- 240 needed a year, for the bumpers of an outdoor patrol robot.
- Each holds up one side of a towing bar above a bumper.
- Foot: on top of a horizontal steel tube, 25.4 mm square, which points outward. The datum is on its top face, 14 mm from its outer end.
- Head: under a round steel bar of 22.2 mm diameter. The bar's underside is 108 mm above the datum, and its line crosses 27 mm inboard of it.
- A brace, 15.9 mm square, comes from inboard and is welded to the rear face 89 mm up.
- On the front bumper, a shelf with a 0.42 kg sensor is welded to the inner face 57 mm up.
- Load: half of a 700 N tow, pulling horizontally outward on the bar.
- Road spray and stones.

The bar sits inboard of the foot, so the leg leans back by 17°. That puts its top 32 mm inboard, with the bar about 5 mm from the middle of its cap.

I use S235 box tube, 25.4 mm square with a 1.5 mm wall, the same width as the tube below, so the side walls line up for welding. If the brace gave no help, 350 N at the bar's centre, 119 mm up, would bend the foot with 42 N m. Over about 1,020 mm³ that is 41 MPa, against a yield of 235.

Both ends are mitred at 17°, parallel to each other, and the tube is 110 mm long on its axis. The top is cut flat and not coped to the bar. That keeps the sawing to two cuts, but on an open tube the bar touches only where it crosses the two side walls, and the weld must fill beside it. Inboard of the bar it can't: there the tube's mouth stays open, about 7 mm by 22 mm. Spray runs in, can't get out through the welded foot, and rusts the 1.5 mm wall from inside. So a 3 mm steel cap closes the top. It is cut to the outline of the sawn end and welded on all round before the bar covers it, and the tube is 3.1 mm shorter on its axis to make room for it, so that the bar keeps its height. With the foot welded all round too, the tube is shut to spray. The leg is powder coated with the whole bumper.

The part in build123d (millimetres):

```python
"""Bumper leg. The origin is the brief's datum, in the middle of the foot. z runs up along the leg, which leans back by 17 degrees once fitted; x is on the outward side."""

import math
from build123d import *

def sin(degrees):
    return math.sin(math.radians(degrees))


def cos(degrees):
    return math.cos(math.radians(degrees))


def tan(degrees):
    return math.tan(math.radians(degrees))


TUBE = 25.4
TUBE_WALL = 1.5
RAIL = 38.1
TUBE_R = 3
FRAME_Y = 235
BEAM_END_X = 495
MID_END_X = 568
MID_Z = 350
CRADLE_BOLT_X = 150
LUG_W = 30
TAB_T = 6.35
TOP_RAIL_L = 914
INNER_Y = FRAME_Y - TUBE
SKIN = 1.9
DECK_Z = 707
FRAME_TOP = DECK_Z - SKIN
SEAT_Z = FRAME_TOP - TAB_T
COVER_Z = 855
GUARD_D = 22.225
BUMPER_Z = 158
BUMPER_PLATE_T = 7.94
CARRIER_X = 606
LEG_FOOT_X = 592
LEG_LEAN = -17
LEG_CAP_T = 3
STAY_FOOT_X = 512
STAY_LEAN = 24
HOOP_Z = 290
STUB_TOP = BUMPER_Z + TUBE / 2
LEG_RISE = HOOP_Z - GUARD_D / 2 - STUB_TOP
STAY_RISE = (LEG_FOOT_X - TUBE / 2 / cos(LEG_LEAN) - STAY_FOOT_X) / (tan(STAY_LEAN) - tan(LEG_LEAN))
BOX_FOOT_Y = 180
MAST_X = -80
MAST = 101.6
MAST_TOP = 1618
FOOT_T = 12.7
SPACER_T = 19.05
TOWER_T = 7.94
UPPER_Z, LOWER_Z, TIP_X, KNEE_X, BRACE_ANGLE = 1568, 1338, -585, -338, 47
MAST_PAD_T = 6.35
FOOT_Z = COVER_Z + SPACER_T
MAST_Z = FOOT_Z + FOOT_T
ARM_ROOT_X = MAST_X - MAST / 2 - 2 * MAST_PAD_T


def square_tube(length, size=TUBE, wall=TUBE_WALL, radius=TUBE_R, start=None, mitres=(0, 0)):
    """A sawn length along z, centred unless its start is given. Mitres slant its ends along x."""
    low = -length / 2 if start is None else start
    with BuildSketch(Plane.XY.offset(low - size)) as section:
        RectangleRounded(size, size, radius)
        RectangleRounded(size - 2 * wall, size - 2 * wall, radius - wall, mode=Mode.SUBTRACT)
    extrude(section.sketch, length + 2 * size)
    for z, mitre, keep in zip((low, low + length), mitres, (Keep.TOP, Keep.BOTTOM)):
        split(bisect_by=Plane((0, 0, z), z_dir=(-sin(mitre), 0, cos(mitre))), keep=keep)


LENGTH = {
    "Lower rail": 2 * (BEAM_END_X - RAIL),
    "End beam": 2 * FRAME_Y,
    "Cradle rail": 2 * CRADLE_BOLT_X + LUG_W,
    "Cradle cross tube": 2 * BOX_FOOT_Y - TUBE,
    "Middle rail": 2 * MID_END_X,
    "Cross tube": 2 * INNER_Y,
    "Post": SEAT_Z - MID_Z - 2 * TUBE,
    "Top rail": TOP_RAIL_L,
    "Tower post": COVER_Z - SKIN - TOWER_T - FRAME_TOP,
    "Bumper stub": CARRIER_X - BEAM_END_X - BUMPER_PLATE_T,
    "Bumper leg": (LEG_RISE - LEG_CAP_T) / cos(LEG_LEAN),
    "Bumper stay": STAY_RISE / cos(STAY_LEAN),
    "Mast tube": MAST_TOP - MAST_Z,
    "Outrigger boom": ARM_ROOT_X - TIP_X,
    "Outrigger shelf": ARM_ROOT_X - KNEE_X,
    "Outrigger brace": (UPPER_Z - RAIL / 2 - LOWER_Z) / sin(BRACE_ANGLE),
}
MITRES = {
    "Bumper leg": (LEG_LEAN, LEG_LEAN),
    "Bumper stay": (STAY_LEAN, STAY_LEAN - LEG_LEAN - 90),
    "Outrigger shelf": (0, -BRACE_ANGLE / 2),
    "Outrigger brace": (BRACE_ANGLE / 2, BRACE_ANGLE - 90),
}

with BuildPart() as leg:
    square_tube(LENGTH["Bumper leg"], start=0, mitres=MITRES["Bumper leg"])
    # The cap, a plate cut to the outline of the sawn end and welded on all round, keeps spray out of the tube
    sawn_end = leg.faces().sort_by(Axis.Z)[-1]
    extrude(Face(sawn_end.outer_wire()), LEG_CAP_T, dir=(-sin(LEG_LEAN), 0, cos(LEG_LEAN)))

result = leg.part
```
